Linkages bolt to this round horn on a servo's output shaft.

- Shaft: standard 25-tooth serration, 60° flanks, 5.96 mm across the crests and 6.6 mm long, with an M3 thread 4.5 mm deep in its end. The serration starts 0.3 mm above the actuator's roof.
- No play may remain between horn and shaft, and the horn must come off for servicing.
- Fixing holes: M2 threads on circles of 12.5 and 15 mm.
- Nothing may stand wider than the actuator, 21 mm.
- 4.51 N m at peak, and 100 N sideways from a push rod.
- Outdoor use on aircraft, so weight counts. 1,200 a year.

A serrated socket that slides on has play, so the horn is slit and clamped. An 0.8 mm slit opens the socket to one side, and an M2 screw across it, 7.9 mm from the axis, draws it shut. A notch in the rim gives room for the screw's head inside the 21 mm circle.

Clamping bends the horn each time, which calls for a strong light alloy: 7075-T6, turned, broached and milled. The broach needs somewhere to leave its chips, so a 6.2 mm relief, 0.8 mm deep, lies behind the socket. Above it a 0.9 mm web rests on the shaft's end and takes the M3 centre screw.

The disc is 4.5 mm thick. A 9 mm hub below it lengthens the socket and still ends 0.9 mm above the start of the serration, clear of the roof. Eleven M2 holes lie on the two circles, with two plain 2 mm holes on the inner one.

CAD program (CadQuery, mm):

```python
"""Horn. Origin in the middle of the top face. The clamp screw draws the slit shut on the serration."""

from math import asin, cos, degrees, dist, radians, sin
import cadquery as cq


def polar(radius, angle, centre=(0, 0)):
    return centre[0] + radius * cos(radians(angle)), centre[1] + radius * sin(radians(angle))


SERRATION_D, SERRATION_TEETH, SERRATION_ANGLE, SERRATION_ROOT, SERRATION_PLAY, SOCKET_MINOR = 6, 25, 60, 5, 0.04, 5.3
SHAFT_TIP_Z = 12.9
HORN_D, HORN_T, HORN_TOP_Z, HUB_D, HUB_H = 21, 4.5, 13.8, 9, 2.1
HORN_WEB, HORN_HOLE, HORN_PILOT, HORN_EDGE = HORN_TOP_Z - SHAFT_TIP_Z, 3.2, 5.2, 0.2
CHIP_ROOM_D, CHIP_ROOM_H, SOCKET_MOUTH_D = 6.2, 0.8, 6.2  # room for the broach's chips, and the socket's lead-in
SLIT_Y, SLIT_W, NOTCH_X, NOTCH_Y, CLAMP_X, CLAMP_HOLE = 1, 0.8, 5.9, -1.9, 7.9, 2.2
INDEX_ANGLE, INDEX_D, INNER_CIRCLE, OUTER_CIRCLE, HORN_PIN_D = 171, 1.2, 12.5, 15, 2
HORN_TAPS = [polar(INNER_CIRCLE / 2, INDEX_ANGLE + a) for a in (-135, -45, 0, 45, 135)]
HORN_TAPS += [polar(OUTER_CIRCLE / 2, INDEX_ANGLE + 45 * (i - 2.5)) for i in range(6)]
HORN_PINS = [polar(INNER_CIRCLE / 2, INDEX_ANGLE + a) for a in (-90, 90)]


def around(flank, teeth):
    """Corners of a toothed outline, from the (radius, angle) corners of one flank."""
    tooth = [(r, -a) for r, a in flank] + flank[::-1]
    return [polar(r, a + 360 * i / teeth) for i in range(teeth) for r, a in tooth]


def serration(major, minor, apex):
    """Corners of the 25T outline: vee grooves, the first on +x, with their points on the diameter apex."""
    slope = SERRATION_ANGLE / 2
    flank = [(size / 2, slope - degrees(asin(apex / size * sin(radians(slope))))) for size in (major, minor)]
    corners = around(flank, SERRATION_TEETH)
    return [p for p, before in zip(corners, corners[-1:] + corners) if dist(p, before) > 1e-6]


def horn_socket():
    return serration(SERRATION_D + SERRATION_PLAY, SOCKET_MINOR, SERRATION_ROOT + 2 * SERRATION_PLAY)


def bore(points, d, z0, z1):
    """A plain hole between two heights, at each point."""
    return cq.Workplane("XY", origin=(0, 0, z0)).pushPoints(points).circle(d / 2).extrude(z1 - z0)


def turned(profile):
    """A half section from (diameter, z) corners, to revolve about z."""
    return cq.Workplane("XZ").polyline([(d / 2, z) for d, z in profile]).close()


under, end, e = -HORN_T, -HORN_T - HUB_H, HORN_EDGE
horn = turned([(HORN_HOLE, 0), (HORN_HOLE, -HORN_WEB), (CHIP_ROOM_D, -HORN_WEB), (CHIP_ROOM_D, -HORN_WEB - CHIP_ROOM_H),
               (HORN_PILOT, -HORN_WEB - CHIP_ROOM_H), (HORN_PILOT, end + (SOCKET_MOUTH_D - HORN_PILOT) / 2), (SOCKET_MOUTH_D, end),
               (HUB_D - 2 * e, end), (HUB_D, end + e), (HUB_D, under),
               (HORN_D - 2 * e, under), (HORN_D, under + e), (HORN_D, -e), (HORN_D - 2 * e, 0)]).revolve(360, (0, 0, 0), (0, 1, 0))
horn = horn.cut(cq.Workplane("XY", origin=(0, 0, end)).polyline(horn_socket()).close().extrude(-HORN_WEB - end))
horn = horn.cut(bore(HORN_TAPS, 2, under, 0)).cut(bore(HORN_PINS, HORN_PIN_D, under, 0))

index = bore([polar(HORN_D / 2, INDEX_ANGLE)], INDEX_D, end, 0)
slit = cq.Workplane("XY", origin=(0, SLIT_Y, end)).box(HORN_D, SLIT_W, -end, centered=(False, True, False))
notch = cq.Workplane("XY", origin=(NOTCH_X, NOTCH_Y - HORN_D, end)).box(HORN_D, HORN_D, -end, centered=False)
horn = horn.cut(index).cut(slit).cut(notch)

for d, way in ((CLAMP_HOLE, 1), (2, -1)):
    clamp = cq.Workplane("XZ", origin=(CLAMP_X, SLIT_Y, under / 2)).circle(d / 2).extrude(way * HORN_D / 2)
    horn = horn.cut(clamp)

result = horn
```
